At the stern of a submersible, a solid ball of 210 mm stands 1,050 mm directly below one of 260 mm, centre to centre. This member joins them by welding. Measured up from the lower centre, two thruster brackets are welded to it at 280 and 770 mm, each in a half-round notch of 90.2 mm diameter, and each pushes sideways with 500 N. It works in sea water at 9.1 MPa. The craft has one on each side, so two are made a year.

The brackets settle the outside at 90 mm. With thrust of 500 N at each bracket, bending is 500 x 0.28 = 140 N m, only 3 MPa, so pressure decides the wall. Welded to solid balls, the tube is sealed and dry. A 10 mm wall carries 9.1 x 45 / 10 = 41 MPa, which suits 6061-T6 even beside a weld.

Both ends are sawn square. The edge of a 70 mm bore seats on a ball all the way round, so no coping is needed. Those edges lie 99 mm from the lower centre and 125 mm from the upper one. With 0.1 mm left at each end for the weld, the tube is about 826 mm long.

CAD program (OpenSCAD, mm):

```openscad
// Stern upright. Its lower sawn end lies on z = 0, 99.1 mm above the lower ball's centre.

$fn = 96;

ROOT_GAP = 0.1;  // left where a weld runs along a curved face
UPPER_Z = 2340;
LOWER_Z = 1290;
UPPER_BALL = 260;
LOWER_BALL = 210;
STERN_TUBE = [90, 10];  // diameter, wall

// How far from a ball node's centre a square-cut tube starts whose bore sits on the ball.
function leaving(ball, stock) =
    sqrt(pow(ball / 2, 2) - pow(stock[0] / 2 - stock[1], 2)) + ROOT_GAP;

STERN_UPRIGHT = UPPER_Z - LOWER_Z
    - leaving(LOWER_BALL, STERN_TUBE) - leaving(UPPER_BALL, STERN_TUBE);

module pipe(diameter, wall) {
    difference() {
        circle(d = diameter);
        circle(d = diameter - 2 * wall);
    }
}

linear_extrude(height = STERN_UPRIGHT)
    pipe(STERN_TUBE[0], STERN_TUBE[1]);
```
